Design the front window of an analytical balance's chamber, through which the user watches the pan. It stands in a groove 3.4 mm wide at its floor, 5 mm deep and 183 mm long; from the middle of that floor, the side doors' inner faces are at ±90.5 mm, and two rail caps stand over its upper corners, with undersides that fall from 254 mm up at ±80 mm to 249.8 mm at ±90 mm. Above them the caps' arms face each other at ±77.6 mm, each with a lip behind the window and a sprung nose in front that reaches 1.3 mm inward, 260.5 mm up, and the shut lid's top is at 273 mm; users swing the window out past the noses with about 6 N each and wipe it with 70% ethanol, it must survive 20 g carton knocks, and we build 3,000 balances a year.

A clear view, ethanol and no static charge point to glass, so this is one sheet of 3 mm float glass, cut and polished. It needs no holes, because groove and noses hold it.

Below the caps it is 180 mm wide, which leaves 0.5 mm to each door. At 248.5 mm its shoulders turn in under the caps to a neck 154.7 mm wide. The neck has 0.25 mm of play at each arm, so, centred, each nose still holds 1.3 - 0.25 = 1.05 mm of glass. The top ends at 273 mm, level with the lid, and covers the lid's front edge.

The inner corners at the neck have 3 mm radii, since a sharp notch is where glass cracks first.

A 20 g knock toward the chamber loads its 0.36 kg with 71 N over 260 mm: 71 x 260 / 8 / (180 x 3² / 6) = 8.5 MPa, modest for float glass. Outward knocks would beat the noses, so the carton must hold it.

The part in CadQuery (millimetres):

```python
"""Front pane, drawn flat: y is the height above the groove's floor, and z points out of the chamber. GROOVE, CEILING and the shoulders' 333.5 and 337 are heights above the bench."""

import cadquery as cq

GROOVE = 85
GLASS = 3
DOOR_X = 90.5
CEILING = 355
RAIL_X = 80
CAP_ARM = 2.4


def pane(corners, t):
    """A flat piece through corners (x, y, radius)."""
    glass = cq.Workplane("XY").polyline([c[:2] for c in corners]).close().extrude(t)
    for x, y, r in corners:
        glass = glass.edges("|Z").edges(cq.NearestToPointSelector((x, y, t / 2))).fillet(r)
    return glass


def mirrored(corners):
    return corners + [(-x, y, r) for x, y, r in reversed(corners)]


NECK = RAIL_X - CAP_ARM - 0.25
FRONT_PANE = (mirrored([(DOOR_X - 0.5, 0, 1), (DOOR_X - 0.5, 333.5 - GROOVE, 1), (NECK, 337 - GROOVE, GLASS), (NECK, CEILING + GLASS - GROOVE, 1)]), GLASS)

result = pane(*FRONT_PANE)
```
